Job: the second reduction wheel in a toy robot's leg drive, carrying the pinion of the third stage. It turns freely on a standing 2 mm steel axle between two fixed bosses 4.95 mm apart. Heights are measured from the lower boss.

- Driven by a 10-tooth pinion at 2.5 to 5.2 mm, centre distance 11.5 mm, profile shift +0.35 module.
- Drives a 36-tooth wheel at 0.6 to 2.4 mm, centre distance 11.5 mm, profile shift −0.35 module.
- All teeth module 0.5, 20°.
- Reduction 3.6 to 1 in each of the two meshes.
- About 830 rpm, both ways. Torque up to 21 N mm for a moment, when the drive's clutch slips.
- Greased once, for life.

300,000 pieces a year.

The ratios fix 36 teeth on the wheel and 10 on the pinion, and I mould both as one piece in acetal, so no joint between them has to carry the torque.

The pinion is the critical end. At 21 N mm its teeth see 21/2.5 = 8.4 N over the next wheel's 1.8 mm, or 8.4/(1.8 × 0.5 × 0.3) = 31 MPa. Acetal takes that for the moment before the clutch slips. A shift of +0.35 module thickens the small teeth, and the wheel has −0.35 to suit its own partner.

The wheel is 1.8 mm wide and the pinion 2.7 mm long. Together they fill 4.5 of the 4.95 mm between the bosses, and both meshes keep their full width wherever the gear floats. The bore is 2.08 mm, which leaves 0.08 mm for grease on the axle.

The model, in build123d:

```python
"""Second gear. Its axle lies along y, with the pinion at the lower end; the lower boss, from which the brief measures heights, ends at y = 7.6."""

import math
from functools import cache
from build123d import *

MODULE, PINION, WHEELS, SHIFT, BACKLASH = 0.5, 10, (30, 36, 36, 40), 0.35, 0.09
WHEEL_Y = ((12.8, 14.6), (10.5, 12.3), (8.2, 10), (2.8, 7.2))
PINION_FROM = (10.5, 10.1, 7.8, 2.6)
AXLE_D = 2
GEAR_PLAY = 0.08


def spot(axis, p, h):
    """The point p of the plane across an axis, at h along it."""
    return Vector({"x": (h, p[0], p[1]), "y": (p[0], h, p[1]), "z": (p[0], p[1], h)}[axis])


def polar(r, angle, about=(0, 0)):
    return about[0] + r * math.cos(math.radians(angle)), about[1] + r * math.sin(math.radians(angle))


def turned(axis, p, *steps):
    """A round feature through steps (h, diameter)."""
    points = [(steps[0][0], 0), *[s for s in steps if s[1]], (steps[-1][0], 0)]
    return Solid.revolve(Face(Wire.make_polygon([spot(axis, polar(d / 2, 50, p), h) for h, d in points])), 360, Axis(spot(axis, p, 0), spot(axis, (0, 0), 1)))


def rod(axis, p, h0, h1, d):
    return turned(axis, p, (h0, d), (h1, d))


def cut(*tools):
    add(list(tools), mode=Mode.SUBTRACT)


def teeth_outline(teeth, shift, y):
    """Involute teeth, 20 degrees, the first on +x."""
    pitch, angle = MODULE * teeth / 2, math.radians(20)
    base, tip, root = pitch * math.cos(angle), pitch + MODULE * (0.9 + shift), pitch - MODULE * (1.25 - shift)
    involute = lambda r: math.tan(math.acos(min(base / r, 1))) - math.acos(min(base / r, 1))
    half = lambda r: math.degrees((MODULE * (math.pi / 2 + 2 * shift * math.tan(angle)) - BACKLASH / 2) / (2 * pitch) + involute(pitch) - involute(r))
    low, edges = max(base, root), []
    for k in range(teeth):
        at = lambda r, side, k=k: spot("y", polar(r, k * 360 / teeth + side * half(r)), y)
        up, down = [[at(r, side) for r in (root, (low + tip) / 2, tip)] for side in (-1, 1)]
        edges += [Edge.make_three_point_arc(*up), Edge.make_line(up[2], down[2]), Edge.make_three_point_arc(*down[::-1]), Edge.make_line(down[0], at(root, -1, k + 1))]
    return Face(Wire(edges))


def toothed(teeth, y0, y1):
    return Solid.extrude(teeth_outline(teeth, SHIFT if teeth == PINION else -SHIFT, y0), (0, y1 - y0, 0))


def compound_gear(stage):
    """The wheel of one stage with the pinion of the next; it runs greased on a standing steel axle."""
    y0, y1 = WHEEL_Y[stage]
    with BuildPart() as gear:
        add(toothed(WHEELS[stage], y0, y1))
        add(toothed(PINION, PINION_FROM[stage + 1], y0))
        if y1 < WHEEL_Y[1][1]:
            add(rod("y", (0, 0), y1 - 1, WHEEL_Y[1][1], 3.8))  # only the third gear gets this hub, which reaches past the second gear's wheel
        cut(rod("y", (0, 0), 0, 16, AXLE_D + GEAR_PLAY))
    return gear.part


@cache
def make_second_gear():
    return compound_gear(1)


result = make_second_gear()
```
